The front wheel of a rubber track turns on this part, which does not rotate and is moved fore and aft to tighten the belt. It stands on the outer face of a 6 mm side plate with a slot 16.3 mm high and 25 mm of travel; inside the plate a sliding block with a 9 mm hole on the axle's line clamps it and pulls it forward. The wheel has two bearings of 25 × 37 × 7 mm, which begin 9 and 38 mm out from the plate's outer face, and the belt's centre is at 38 mm. Both runs of the belt together pull the wheel back with up to 750 N when the robot reverses at full torque, and on an obstacle the robot's whole 370 N of weight can act there too. It is splashed with water. Make 600 a year.

The two loads add up to about 840 N, 38 mm out from the plate: 32 N m on the clamped joint. I turn the axle from 6061-T6 bar in one piece, with a 40 mm collar that bears on the plate above and below the slot. One M8 screw from inside holds it. To keep the collar from lifting, the screw needs 32 N m / 18 mm = 1.8 kN, far less than an M8 gives.

The 16 mm spigot guides the axle in the slot and ends 0.5 mm short of the plate's inner face, so the screw clamps the plate and not the spigot. A 28 mm shoulder meets the inner bearing ring. The journal is 24.98 mm, so the bearings slide on by hand, and a circlip groove outside the second one keeps the wheel on. At the journal's root 24 N m gives only 16 MPa.

CAD program (FreeCAD, mm):

```python
"""Idler axle, along z, which points out from the side plate; the plate's outer face is at z = 196."""

import math
import FreeCAD as App
import Part
from FreeCAD import Vector

PLATE_X = 190
PLATE_T = 6
PLATE_OUT = PLATE_X + PLATE_T
WHEEL_BEARING = (25, 37, 7)
WHEEL_SEATS = (205, 234)
SPINDLE_D = 72
SPINDLE_PILOT = 40
SPINDLE_COLLAR = 28
SPINDLE_STEP = 202
SPINDLE_END = 244
IDLER_SPIGOT = 16
PITCH = {3: 0.5, 4: 0.7, 5: 0.8, 6: 1, 8: 1.25, 10: 1.5}
SLIP = 0.02  # play of the bearing rings that stand still under their load
LEAD_IN = 0.5  # chamfer on shafts, seats and bores


def turned(profile):
    """A solid of revolution about z through corners (r, z)."""
    points = [Vector(r, 0, z) for r, z in profile]
    face = Part.Face(Part.makePolygon(points + points[:1]))
    return face.revolve(Vector(0, 0, 0), Vector(0, 0, 1), 360)


def steps(z, *sections, lead=LEAD_IN):
    """Corners (r, z) of a stepped shaft or bore from z on: each section is a diameter and where it ends. Outside corners get a lead-in."""
    corners, radii = [], [0, *(d / 2 for d, _ in sections), 0]
    for before, (d, end), after in zip(radii, sections, radii[2:]):
        r, way = d / 2, math.copysign(1, end - z)
        corners += [(r - lead, z), (r, z + way * lead)] if lead and r - before > lead else [(r, z)]
        corners += [(r, end - way * lead), (r - lead, end)] if lead and r - after > lead else [(r, end)]
        z = end
    return corners


def shaft(z, *sections, lead=LEAD_IN):
    return turned([(0, z), *steps(z, *sections, lead=lead), (0, sections[-1][1])])


def tapped(d, depth, pitch=None):
    """A blind tapped hole below z = 0, drilled three pitches deeper."""
    pitch = pitch or PITCH[d]
    return shaft(0, (d, -depth), (round(d - pitch, 1), -depth - 3 * pitch), lead=0)


CLIP_25 = (23.9, 1.2, 3)
WHEEL_CLIP_X = WHEEL_SEATS[1] + WHEEL_BEARING[2]
JOURNAL = ((SPINDLE_PILOT, SPINDLE_STEP), (SPINDLE_COLLAR, WHEEL_SEATS[0]), (WHEEL_BEARING[0] - SLIP, SPINDLE_END))


def groove(d, z, width, beyond):
    """The room of a groove from diameter d to diameter beyond."""
    return turned([(d / 2, z), (beyond / 2, z), (beyond / 2, z + width), (d / 2, z + width)])


start = PLATE_X + 0.5
axle = shaft(start, (IDLER_SPIGOT, PLATE_OUT), *JOURNAL)
axle = axle.cut(groove(CLIP_25[0], WHEEL_CLIP_X, CLIP_25[1] + 0.1, SPINDLE_D))
hole = tapped(8, 22)
hole.Placement = App.Placement(Vector(0, 0, start), App.Rotation(Vector(1, 0, 0), 180))
axle = axle.cut(hole)

result = axle
Part.show(result)
```
